A turning gearbox drum on a tracked machine needs its outer end closed against mud, with access to the oil.

Measured outward from a ledge in the drum:
- The ledge is 184 mm inside; the bore beyond it is 190 mm up to 7.8 mm, then widens in a cone to 191.6 mm at 10 mm, and keeps that width to its mouth. The drum ends at 15 mm.
- A retaining ring, 3 mm thick, sits in a groove from 10 mm. It reaches in to 185 mm across, and is squeezed to 181.6 mm when it is fitted.
- On the axis a floating sun gear ends at −5.8 mm. It may move outward by 1 mm at most.
- Round it, a plate with a 62 mm hole reaches up to −2.6 mm.
- Oil is filled and drained through two M18 × 1.5 plugs with 26 mm heads, 4 mm high and 10 mm of thread.
- Pressure inside: up to 3 bar if the motor's seal leaks. Stones strike the outside.
- 600 a year.

The ledge and the retaining ring already hold a disc, so the cover needs no screws. I turn it from a slice of C45 bar. A casting would need a pattern for a plain round shape.

The rim is 189.9 mm across and 10 mm thick, between ledge and ring. A groove 4 mm wide, 185.2 mm across its floor, takes a 3 mm O-ring. Inside the retaining ring the cover rises to 14 mm on a 178 mm crown, which the squeezed ring clears by 1.8 mm a side. The face ends 1 mm below the drum's edge, so the drum takes the first knock. At 3 bar the plate bends with about 20 MPa away from its holes.

A 20 mm boss, 5 mm high, reaches into the inner plate's hole and leaves the sun gear 0.8 mm of float.

The two plug holes lie opposite each other, 146 mm apart. Their 27 mm seats are 4 mm deep, so the heads are flush.

The model, in FreeCAD:

```python
"""Gearbox cover. z points outward along the drum's axis, and the drum's ledge lies at z = 119."""

import FreeCAD as App
import Part
from FreeCAD import Vector

DOWN = Vector(0, 0, -1)
LEAD_IN = 0.5
SLIP = 0.05
M18_FINE = (18, 1.5)
O_GROOVE = 4
O_DEPTH = 2.4

RING_END = 114
LID_D, LID_Z, LID_T, LID_CROWN, LID_FACE, LID_BOSS, LID_DIMPLE = 190, 119, 10, 178, 133, 20, (40, 1)
OIL_PLUG_SPAN, OIL_PLUG_SEAT, OIL_PLUG_HEAD = 146, 27, 4


def chamfered(outline):
    """The corners of a turned outline, which is given as (diameter, z) or (diameter, z, chamfer)."""
    points, corners = [Vector(p[0] / 2, 0, p[1]) for p in outline], []
    for k, (here, given) in enumerate(zip(points, outline)):
        if len(given) > 2:
            corners += [here + (other - here).normalize() * given[2] for other in (points[k - 1], points[(k + 1) % len(points)])]
        else:
            corners.append(here)
    return corners


def groove(d, root, z, width):
    """The four corners of a groove, in rising z."""
    return [(d, z), (root, z), (root, z + width), (d, z + width)]


LID_SEAL_Z = LID_Z + LID_T / 2
GEARBOX_COVER = [
    (0, RING_END), (LID_BOSS, RING_END, 1), (LID_BOSS, LID_Z), (LID_D - 2 * SLIP, LID_Z, LEAD_IN), *groove(LID_D - 2 * SLIP, LID_D - 2 * O_DEPTH, LID_SEAL_Z - O_GROOVE / 2, O_GROOVE),
    (LID_D - 2 * SLIP, LID_Z + LID_T), (LID_CROWN, LID_Z + LID_T), (LID_CROWN, LID_FACE, 1), (LID_DIMPLE[0], LID_FACE), (LID_DIMPLE[0], LID_FACE - LID_DIMPLE[1]), (0, LID_FACE - LID_DIMPLE[1])]

corners = chamfered(GEARBOX_COVER)
section = Part.Face(Part.makePolygon(corners + corners[:1]))
cover = section.revolve(Vector(0, 0, 0), Vector(0, 0, 1), 360)

# Threads are plain, at the major diameter; they run right through the lid.
for way in (1, -1):
    at = Vector(0, way * OIL_PLUG_SPAN / 2, LID_FACE)
    cover = cover.cut(Part.makeCylinder(OIL_PLUG_SEAT / 2, OIL_PLUG_HEAD, at, DOWN))
    cover = cover.cut(Part.makeCylinder(M18_FINE[0] / 2, 18, at, DOWN))

result = cover
Part.show(result)
```
